This piece links the 8 mm lead screw of a laboratory pump to two syringe plungers, amid spilt solvent and 70% ethanol; 400 are made a year. Heights count from the deck: the screw lies 24.5 mm up, 24 mm thumb discs press 33.7 mm up at 43.5 mm to each side, with up to 220 N on one if it blocks, and two ball carriages, 20 mm wide and 29.6 mm long, have their tops 10 mm up at 50 mm to each side, with M3 threads 3 mm deep on 15 × 10 mm. A sprung half nut, 11.94 mm across, drops its foot from 6.5 to 4 mm to leave the screw, guided by a 3 mm cross pin 9 mm up and pressed by an 11.5 mm button whose top is 37 mm up, and the piece travels at least 110 mm between walls 152 mm apart.

One blocked syringe twists the pusher with 220 N × 43.5 mm = 9.6 N m, which goes into the two carriages. Nut bore, screw hole and carriage seats must agree, so all are milled in one block of aluminium, anodised against wiping.

It is 30 mm thick. That covers the 29.6 mm carriages, so the pusher meets the walls before they do, and leaves 122 mm of travel.

The carriage channels are 21 mm wide, 0.5 mm clear on each side. Deep counterbores seat the screws 5.5 mm above the carriages, so an M3 × 8 reaches 2.5 mm into the 3 mm thread.

The screw passes through a 9 mm hole, so that only the nut touches it. The nut's 12 mm bore is open at the top; its floor, 4 mm above the deck, stops the released nut, and a 3.4 mm hole drains it.

A dip in the top goes down to 34 mm. The pressed button stands at 34.5 mm, so a finger can push it fully home. The dip ends short of the thumb discs.

The part in CadQuery (millimetres):

```python
"""Pusher."""

import cadquery as cq

CLEAR = {3: 3.4, 4: 4.5, 6: 6.6, 8: 9}
HEIGHT = 40
AXIS_Z = 24.5
EDGE = 0.5
RAIL_Y = 50
CARRIAGE_H = 10
CARRIAGE_HOLES = [(x, y) for x in (-5, 5) for y in (-7.5, 7.5)]
PUSHER_T = 30
PUSHER_W = 132
PUSHER_Z = 2
CHANNEL_W = 21
PUSHER_SCREWS = [(x, side + y) for side in (-RAIL_Y, RAIL_Y) for x, y in CARRIAGE_HOLES]
PUSHER_SEAT, COUNTERBORE_D = 15.5, 6  # the screws end 0.5 short of the carriages' hole depth
DIP_Y, DIP_Z, DIP_R = 23.5, 34, 6
NUT_D = 12
NUT_FLOOR = 4
KEY_D = 3
KEY_Z = 9
SCREW_D = 8


def mirrored(half):
    return half + [(-a, b) for a, b in reversed(half)]


def slab(outline, thickness):
    """An outline that stands across the deck, chamfered round both faces."""
    return (
        cq.Workplane("YZ", origin=(-thickness / 2, 0, 0))
        .placeSketch(outline)
        .extrude(thickness)
        .faces("|X")
        .edges()
        .chamfer(EDGE)
    )


def pusher_outline():
    half = [(PUSHER_W / 2, PUSHER_Z), (PUSHER_W / 2, HEIGHT), (DIP_Y + HEIGHT - DIP_Z, HEIGHT), (DIP_Y, DIP_Z)]
    points = mirrored(half)
    dip = cq.selectors.BoxSelector((-RAIL_Y, 0, -1), (RAIL_Y, HEIGHT + 1, 1))
    return cq.Sketch().polygon(points + points[:1]).vertices(dip).fillet(DIP_R).reset()


channels = (
    cq.Workplane("XY")
    .pushPoints([(0, -RAIL_Y), (0, RAIL_Y)])
    .box(PUSHER_T, CHANNEL_W, CARRIAGE_H, centered=(True, True, False))
)

pusher = (
    slab(pusher_outline(), PUSHER_T)
    .copyWorkplane(cq.Workplane("YZ", origin=(PUSHER_T / 2, 0, 0)))
    .pushPoints([(0, AXIS_Z)])
    .hole(CLEAR[SCREW_D])
    .cut(channels)
    .copyWorkplane(cq.Workplane("XY", origin=(0, 0, HEIGHT)))
    .pushPoints(PUSHER_SCREWS)
    .cboreHole(CLEAR[3], COUNTERBORE_D, HEIGHT - PUSHER_SEAT)
    .pushPoints([(0, 0)])
    .hole(NUT_D, HEIGHT - NUT_FLOOR)
    .pushPoints([(0, 0)])
    .hole(CLEAR[3])  # drain
    .copyWorkplane(cq.Workplane("YZ"))
    .pushPoints([(0, KEY_Z)])
    .hole(KEY_D, PUSHER_T)
)

result = pusher
```
